- Backs up the end of an aluminium ladder tube from inside, where steel hinge plates grip it from outside.
- Tube: 43 mm outside, 38.2 mm bore. Datum is its end; distances run into the tube.
- The plates grip the tube from 0 to 82 mm.
- Two 6 mm rivets cross the full diameter at 12 and 42 mm, and a 10 mm steel peg at 69 mm, all in one plane.
- Bending at right angles to that plane: 280 Nm in normal use, 470 Nm at proof load.
- The bore is otherwise empty for the first 360 mm; a lock pin pokes into it at 369 mm.
- 200,000 a year; goes in by hand before riveting.

The plates pry on the tube's end and the rivets squeeze it, so it needs more wall there, but not along its whole length. A short inner tube adds it: 6061-T6, 38 mm outside with a 2 mm wall. The 0.2 mm of clearance lets it slide in by hand.

Together the walls are 4.4 mm thick instead of 2.4 mm under each rivet and the peg. The liner also adds 36,800 mm⁴ to the tube's 63,300 mm⁴. If both bend together, 280 Nm gives about 60 MPa and the proof load about 100 MPa.

At 90 mm it runs 8 mm past the plates, so their edge doesn't press on bare tube, and it leaves 16 mm of metal beyond the peg hole. The holes go through both walls, 6.2 mm for the rivets and 10.2 mm for the peg. The liner is sawn and drilled in a jig, and the rivets and peg then hold it.

CAD program (FreeCAD, mm):

```python
"""Tube liner. Lines the top tube under the hinge's rivets and peg.

The tube's end is at z = 369 and the tube runs down from it. The hinge's pivot is 81 mm above that end.
"""

import FreeCAD as App
import Part
from FreeCAD import Vector

PITCH = 300
PIVOT_UP = PITCH // 2
LINER_D, LINER_WALL, LINER_L = 38, 2, 90
PIN_HOLE = 10.2
SHANK_DOWN = 81
RIVET_D = 6
RIVETS_DOWN = (93, 123)
HOLE_PLAY = 0.2
SHANK_HOLES = [(down, RIVET_D + HOLE_PLAY) for down in RIVETS_DOWN] + [(PIVOT_UP, PIN_HOLE)]  # below the pivot: two rivets and the peg

top = PITCH + PIVOT_UP - SHANK_DOWN

base = Vector(0, 0, top - LINER_L)
outer = Part.makeCylinder(LINER_D / 2, LINER_L, base)
bore = Part.makeCylinder(LINER_D / 2 - LINER_WALL, LINER_L, base)
result = outer.cut(bore)

for down, d in SHANK_HOLES:
    hole = Part.makeCylinder(
        d / 2, 2 * LINER_D, Vector(-LINER_D, 0, PITCH + PIVOT_UP - down), Vector(1, 0, 0)
    )
    result = result.cut(hole)

Part.show(result)
```
